Lower half of a hopper that holds 25 kg of plastic pellets and lets them run into a machine by gravity.

- Datum: the underside of the hopper's mounting flange, on the vertical axis.
- Flange: 130 mm square, 6 mm thick, with a 70 mm bore in which this part is welded. Four M8 screws sit on a 100 mm square and are tightened from above with a key.
- Feed hole below the flange: 56 mm.
- Drum above: 450 mm outside, 1.2 mm wall, welded on top. Drum and cone together may stand 515 mm high.
- Pellets must not hang up, rust or pick up dirt.
- Yearly need: 1,500.

Clean, rust-free and round points to 304 sheet, spun in one piece over a former. At this volume a former is enough, and there is no seam for pellets to catch on. The 1.2 mm gauge matches the drum for welding.

A straight neck, 70 mm outside and 57 mm tall, fits the flange's bore. Because the cone starts above it, there is about 100 mm of room over each screw for a key. A small lip turns in at the bottom to the 56 mm of the feed hole. A level lip would be a ledge 5.8 mm wide all round, and pellets would stay on it when the hopper runs empty. So the lip slopes down through the flange's 6 mm at 41 degrees from the horizontal; plastic pellets slide on steel from about 25. Its edge stands 0.8 mm over the feed hole and covers the hole's rim, which leaves an opening of 54.4 mm. The weld runs round the top of the flange, where the lip's bend leaves a gap of 0.5 mm for it to fill.

The wall then widens to 450 mm over 306 mm of height, a slope of 58 degrees from the horizontal, steep enough for pellets to slide. A 12 mm upright rim meets the drum edge to edge. Cone and rim hold about 21 L; the drum adds the rest of the 25 kg. Bends have a 3 mm radius.

CAD program (FreeCAD, mm):

```python
"""Hopper cone."""

import math

import FreeCAD as App
import Part
from FreeCAD import Vector

d = 450
neck = 70
t = 1.2
neck_h = 57
cone_h = 363
rim = 12
radius = 3
bore = 56
flange_t = 6  # the lip slopes in over this height, so that no pellet stays on it


def outline(points):
    """A closed face on the XZ plane; the third number on a point is that corner's radius."""
    corners = [Vector(x, 0, z) for x, z, r in points]
    arcs = []
    for i, p in enumerate(corners):
        r = points[i][2]
        if not r:
            arcs.append((p, None, p))
            continue
        a = (corners[i - 1] - p).normalize()
        b = (corners[(i + 1) % len(corners)] - p).normalize()
        half = a.getAngle(b) / 2
        start = p + a * (r / math.tan(half))
        end = p + b * (r / math.tan(half))
        middle = p + (a + b).normalize() * (r / math.sin(half) - r)
        arcs.append((start, middle, end))
    edges = []
    for i, (start, middle, end) in enumerate(arcs):
        edges.append(Part.makeLine(arcs[i - 1][2], start))
        if middle:
            edges.append(Part.Arc(start, middle, end).toShape())
    return Part.Face(Part.Wire(edges))


def fold_section(points, t, r):
    """The section of a bent sheet: points follow one face, and the metal lies to their left."""
    line = [Vector(*p) for p in points]
    ways = [(b - a).normalize() for a, b in zip(line, line[1:])]
    face, back = [], []
    for p, a, b in zip(line, [ways[0], *ways], [*ways, ways[-1]]):
        turn = a.cross(b).z
        q = p + Vector(-a.y - b.y, a.x + b.x, 0) * (t / (1 + a.dot(b)))
        radii = (0, 0) if abs(turn) < 1e-6 else (r + t, r) if turn > 0 else (r, r + t)
        face.append((p.x, p.y, radii[0]))
        back.append((q.x, q.y, radii[1]))
    return face + back[::-1]


cone_section = fold_section(
    [(bore / 2, 0), (neck / 2, flange_t), (neck / 2, neck_h), (d / 2, cone_h), (d / 2, cone_h + rim)],
    t,
    radius,
)

cone = outline(cone_section).revolve(Vector(0, 0, 0), Vector(0, 0, 1), 360)

result = cone
Part.show(result)
```
